Three of these grip the drill in a keyless chuck, so we need 18,000 a year. Measure from the chuck's axis and from the jaw's tip, with the jaws shut.

The back slides on a hard cone, 20 degrees to the axis, whose line passes radius 5 at the tip; the cone starts 7.1 behind the tip. The jaw travels 14.7 mm axially and 5.4 outward. Open, it must stay inside radius 17.

A guide slot holds it sideways: 4 mm wide, stepping to 5.6 within 1.8 of the back, with the step pulling the jaw outward. At the rear, a screw head with its face at 17.5 pushes and pulls it through a radial T-slot: throat 3.3 wide and 2 high, then a room 6 wide and 2.5 high, floor at 22. The slot's centre lies 0.45 to one side.

Shanks are 0.3 to 10 mm. Push is up to 5.7 kN per jaw, with about 11 kN on the shank. Cone greased, chips about.

With 11 kN on a narrow line the jaw must be hard right through, so it is 100Cr6. It is sawn from flat bar, milled from both sides, hardened and ground.

The section is a T: a 3.94 mm web with 0.06 mm of play in the slot, and a 5.4 mm flange, 1.7 deep, that the guide's step can lift. The back is crowned to radius 8 mm. The cone's tightest curvature under it is 7.6 / cos 20° = 8.1 mm, so the jaw bears on its middle and not on its edges.

The gripping land is 0.4 mm wide between bevels that enclose 120 degrees. Shut, the three bevels meet and leave 0.23 mm between the lands, enough for the smallest shank.

The heel is 2.3 mm high behind a groove 0.9 mm deep, on one side only, which leaves 3 mm of neck in the throat. The rear is cut off flat 11 mm from the axis, so its corners reach radius 16.5 when open.

The part in build123d (millimetres):

```python
"""Jaw."""

from math import cos, radians, sin, tan
from build123d import *

SLOPE = 20
SIN, COS, TAN = (f(radians(SLOPE)) for f in (sin, cos, tan))
TIP_R, FLANGE_W, FLANGE_T, CROWN_R = 5, 5.4, 1.7, 8
SLOT_W, SLOT_PLAY = 4, 0.06
WEB_T = SLOT_W - SLOT_PLAY
JAW_L, JAW_W = 22, 11
LAND_W, BEVEL = 0.4, 30  # gripping land between two bevels
LAND_X = LAND_W / 2 * tan(radians(BEVEL))
HEEL_H, GROOVE_H, GROOVE_DEPTH = 2.3, 2.5, 0.9  # the heel hooks on one side
GROOVE_Y, GROOVE_Z = WEB_T / 2 - GROOVE_DEPTH, JAW_L - HEEL_H - GROOVE_H
BACK = Plane((TIP_R, 0, 0), x_dir=(COS, 0, -SIN), z_dir=(SIN, 0, COS))  # z runs up the jaw's back

with BuildPart() as jaw:
    with BuildSketch(BACK):  # T-section with a crowned back
        Rectangle(FLANGE_T, FLANGE_W, align=(Align.MAX, Align.CENTER))
        Rectangle(2 * CROWN_R, WEB_T, align=(Align.MAX, Align.CENTER))
        Circle(CROWN_R, align=(Align.MAX, Align.CENTER), mode=Mode.INTERSECT)
    extrude(amount=2 * JAW_L, both=True)
    with BuildSketch():  # land and bevels, from tip to heel
        flare = JAW_W / tan(radians(BEVEL))
        Polygon((LAND_X, LAND_W / 2), (LAND_X, -LAND_W / 2), (JAW_W, -flare), (JAW_W, flare), align=None)
    extrude(amount=JAW_L, mode=Mode.INTERSECT)
    with BuildSketch(Plane.YZ):
        with Locations((GROOVE_Y, GROOVE_Z)):  # groove for a lip of the screw's head
            Rectangle(FLANGE_W, GROOVE_H, align=Align.MIN)
        with Locations((0, GROOVE_Z)), GridLocations(WEB_T + FLANGE_W, 0, 2, 1):  # the flanges end square below the heel
            Rectangle(FLANGE_W, JAW_L, align=(Align.CENTER, Align.MIN))
    extrude(amount=JAW_W, mode=Mode.SUBTRACT)

result = jaw.part
```
